- Body of a belt-driven slide in a paint booth. Datum: the pulleys' centre line, at mid length.
- Inside: a ball rail 20 mm wide and 874 mm long, M5 screws at 60 mm pitch, needing a straight side stop; its seat is 12 mm below the datum. Its blocks are 42 mm wide.
- The moving cart is 242 mm long and travels from -315 to +415 mm. Its saddle, 154 mm long, is 46 mm wide inside the body and reaches 22 mm above the datum there. Its neck, 31 mm wide, comes out at the top; its wings pass 27 mm above the datum.
- Two stop blocks for the saddle stand on the rail's seat, beyond the rail's ends. Each has four M5 screws, 5 mm either side of the middle: at -413 and -429 mm, and at 513 and 529 mm.
- A 25 mm belt runs 23 to 25 mm above the datum and returns as far below.
- Pulley blocks, 56 mm wide, close both ends; each has four M5 screws, 21.5 mm either side, 22 and 42 mm below the datum.
- Underneath: a 40 mm rail with M8 bolts at -400, 0 and 400 mm, and 8 mm dowels.
- Three 12 mm wide switches sit on one side, each on two M3 screws. A 50 mm flag on the cart trips the limit switches 40 mm before each end of travel, and the reference switch 30 mm before the low one. Belt load on the ends: 1400 N at rest.
- 24 a year; overspray.

So many long features in one line call for an extrusion: 6063, 56 x 74 mm, sawn to 1080 mm. At +415 mm the cart's end reaches 536 mm, so a half length of 540 mm just holds it.

The top is closed to a 33 mm mouth, 1 mm wider than the neck on each side, to keep most of the paint out. Away from the neck the belt covers 25 mm of it and 4 mm stays open on each side, so some mist still gets in and the ball blocks need wipers. The belt returns through a hollow of 32 x 9.5 mm under the rail, out of the mist.

An extruded face isn't straight enough for a ball rail. The ridge therefore carries 0.5 mm of stock, and one milling cut makes both the seat and a 3 mm shoulder. Below the seat is 8 mm of metal, tapped M5.

Four 4.2 mm cores come with the section and only need M5 taps for the pulley blocks. An 8.2 mm T-slot underneath takes the M8 nuts and the dowels. Side grooves of 12.2 mm locate the switches, with a narrower groove in the floor for their leads.

CAD program (build123d, mm):

```python
"""Y housing."""

import math
from functools import cache
from typing import NamedTuple
from build123d import *

X, Y, Z = Vector(1, 0, 0), Vector(0, 1, 0), Vector(0, 0, 1)
SIDES = (-1, 1)
BASE = (Align.CENTER, Align.CENTER, Align.MIN)
CUT = Mode.SUBTRACT
PITCH = {3: 0.5, 4: 0.7, 5: 0.8, 6: 1.0, 8: 1.25, 12: 1.5, 14: 1.5}


class Slot(NamedTuple):
    """A T-slot: its mouth, the lip over the nut, the width inside, the straight part's depth and the whole depth."""
    mouth: float
    lip: float
    inside: float
    straight: float
    depth: float


class Holes(NamedTuple):
    """A pattern of like holes. depth is that of the full diameter; point 180 leaves a flat floor."""
    spots: list
    along: Vector
    d: float
    depth: float
    tap: float = 0
    thread: float = 0
    point: float = 118
    sink: float = 0
    ream: bool = False


def tapped(spots, along, size, thread, depth=None):
    """Tapped holes, drilled three pitches past the thread unless a depth is given."""
    return Holes(spots, along, round(size - PITCH[size] + 0.01, 1), depth or thread + 3 * PITCH[size], size, thread)


def grid(xs, ys, zs):
    return [(x, y, z) for x in xs for y in ys for z in zs]


def both(size):
    return (-size, size)


SLOT_8 = Slot(8.2, 4.3, 20.4, 8.3, 12.8)
SLIDE_W, SLIDE_BACK, SLIDE_FACE, SLIDE_WALL, SLIDE_LIP, SLIDE_MOUTH = 56, -48, 26, 4, 3, 33
SIDE = SLIDE_W / 2
RAIL_SEAT, RAIL_WEB = -12, 8
RIDGE_W, SHOULDER_H, SEAT_STOCK = 28, 3, 0.5  # the rail's seat and its reference shoulder are milled in one cut
PORT_Y, PORT_ZS = 21.5, (-22, -42)
GROOVE_Z, GROOVE_W, GROOVE_DEPTH = -32, 12.2, 4  # locates the switches, which stand proud so that the flag clears their leads
SWITCH_LEAD = 3.5
LEAD_GROOVE_W = 3.4
GROOVE_FLOOR = SIDE - GROOVE_DEPTH
LEAD_FLOOR = GROOVE_FLOOR - SWITCH_LEAD
RAIL_W = 20
RAIL_PITCH = 60
END_L = 88
SADDLE_L = 154
STOP_HOLE_XS = (21, 37)
STOP_HOLE_Y = 5
RAIL_SHORT = 5
SWITCH_HOLES = (10, 26)
FLAG_W = 50
HOME_OFFSET = 30


class Slide(NamedTuple):
    """A slide's housing length, where the saddle's middle is when it meets each stop block, and how far before that the limit switches trip."""
    length: float
    low: float
    high: float
    overtravel: float

    @property
    def pulley(self):
        return (self.length + END_L) / 2

    @property
    def rail(self):
        return self.high - self.low + SADDLE_L - 2 * RAIL_SHORT

    @property
    def middle(self):
        return (self.low + self.high) / 2

    @property
    def rail_holes(self):
        count = int((self.rail - 30) // RAIL_PITCH) + 1
        return [(k - (count - 1) / 2) * RAIL_PITCH for k in range(count)]

    @property
    def switches(self):
        """Each switch's face and the way its lead points: low limit, reference, high limit."""
        reach = FLAG_W / 2 - self.overtravel
        return [(self.low - reach, -1), (self.low - reach + HOME_OFFSET, 1), (self.high + reach, -1)]


Y_SLIDE = Slide(1080, -315, 415, 40)


def outline(points, voids=(), bores=()):
    """A sketch through points (x, y) or (x, y, corner radius), less polygonal voids and round bores (x, y, d)."""
    with BuildSketch() as sketch:
        Polygon(*[p[:2] for p in points], align=None)
        for x, y, r in (p for p in points if len(p) == 3):
            fillet(sketch.vertices().sort_by_distance((x, y, 0))[0], r)
        for void in voids:
            Polygon(*void, align=None, mode=CUT)
        for x, y, d in bores:
            with Locations((x, y)):
                Circle(d / 2, mode=CUT)
    return sketch.sketch


def rectangle(w, h, r=0, centre=(0, 0)):
    return [(centre[0] + sx * w / 2, centre[1] + sy * h / 2, *([r] if r else [])) for sx, sy in ((1, -1), (1, 1), (-1, 1), (-1, -1))]


def mirrored(half):
    """The right half of an outline, bottom to top, closed by its mirror image."""
    return half + [(-p[0], *p[1:]) for p in reversed(half)]


def turned(points, degrees, shift=(0, 0)):
    c, s = math.cos(math.radians(degrees)), math.sin(math.radians(degrees))
    return [(round(shift[0] + c * p[0] - s * p[1], 4), round(shift[1] + s * p[0] + c * p[1], 4), *p[2:]) for p in points]


def t_slot(slot, face):
    """A T-slot in the face x = face, in the order of an anticlockwise outline."""
    floor = slot.inside / 2 - (slot.depth - slot.straight)
    half = [(0, slot.mouth / 2), (slot.lip, slot.mouth / 2), (slot.lip, slot.inside / 2), (slot.straight, slot.inside / 2), (slot.depth, floor)]
    return [(face - deep, -y) for deep, y in half] + [(face - deep, y) for deep, y in reversed(half)]


def drill(patterns):
    for h in patterns:
        with Locations(*[Plane(spot, z_dir=h.along) for spot in h.spots]):
            Cylinder(h.d / 2, h.depth, align=BASE, mode=CUT)
            if h.tap:
                Cylinder(h.tap / 2, h.thread, align=BASE, mode=CUT)
            if h.sink:
                Cone(h.sink / 2, 0, h.sink / 2, align=BASE, mode=CUT)
            if h.point < 180:
                with Locations((0, 0, h.depth)):
                    Cone(h.d / 2, 0, h.d / 2 / math.tan(math.radians(h.point / 2)), align=BASE, mode=CUT)


def block(xs, ys, zs, mode=Mode.ADD):
    with Locations((min(xs), min(ys), min(zs))):
        Box(abs(xs[1] - xs[0]), abs(ys[1] - ys[0]), abs(zs[1] - zs[0]), align=Align.MIN, mode=mode)


GROOVE_HALF = [(GROOVE_FLOOR, LEAD_GROOVE_W / 2), (GROOVE_FLOOR, GROOVE_W / 2), (SIDE, GROOVE_W / 2)]
GROOVE = [(y, GROOVE_Z + side * z) for side in SIDES for y, z in [(LEAD_FLOOR, LEAD_GROOVE_W / 2), *GROOVE_HALF][::side]]
HOUSING_HALF = [
    (SIDE, SLIDE_BACK, 1.5), *GROOVE, (SIDE, SLIDE_FACE, 2), (SLIDE_MOUTH / 2, SLIDE_FACE), (SLIDE_MOUTH / 2, SLIDE_FACE - SLIDE_LIP),
    (SIDE - SLIDE_WALL, SLIDE_FACE - SLIDE_LIP), (SIDE - SLIDE_WALL, RAIL_SEAT - 4), (RIDGE_W / 2, RAIL_SEAT - 4),
]
RIDGE = [
    (RIDGE_W / 2 - 2, RAIL_SEAT + SEAT_STOCK), (SEAT_STOCK - RAIL_W / 2, RAIL_SEAT + SEAT_STOCK),
    (SEAT_STOCK - RAIL_W / 2, RAIL_SEAT + SHOULDER_H), (-RIDGE_W / 2, RAIL_SEAT + SHOULDER_H),
]
MILLED_SEAT = (-RAIL_W / 2, RIDGE_W / 2)
HOUSING_SECTION = (
    turned(t_slot(SLOT_8, -SLIDE_BACK), -90) + HOUSING_HALF + RIDGE + mirrored(HOUSING_HALF)[len(HOUSING_HALF):],
    [rectangle(32, 9.5, centre=(0, RAIL_SEAT - RAIL_WEB - 4.75)), *[rectangle(4.4, 10, centre=(y, -40.5)) for y in both(14.4)]],  # the belt returns through the wide void
    [(y, z, 4.2) for y in both(PORT_Y) for z in PORT_ZS],
)


def housing_holes(slide):
    seat = [(slide.middle + x, 0, RAIL_SEAT) for x in slide.rail_holes]
    seat += grid([limit + end * (SADDLE_L / 2 + x) for end, limit in zip(SIDES, (slide.low, slide.high)) for x in STOP_HOLE_XS], both(STOP_HOLE_Y), [RAIL_SEAT])
    switches = [(x + lead * hole, LEAD_FLOOR, GROOVE_Z) for x, lead in slide.switches for hole in SWITCH_HOLES]
    ports = [tapped(grid([end * slide.length / 2], both(PORT_Y), PORT_ZS), -X * end, 5, 15) for end in SIDES]
    return [tapped(seat, -Z, 5, RAIL_WEB + 2), tapped(switches, -Y, 3, 5.5), *ports]


def housing(slide):
    with BuildPart() as piece:
        extrude(Plane.YZ * outline(*HOUSING_SECTION), slide.length / 2, both=True)
        block(both(slide.length / 2), MILLED_SEAT, (RAIL_SEAT, RAIL_SEAT + SHOULDER_H), CUT)
        drill(housing_holes(slide))
    return piece.part


@cache
def make_y_housing():
    return housing(Y_SLIDE)


result = make_y_housing()
```
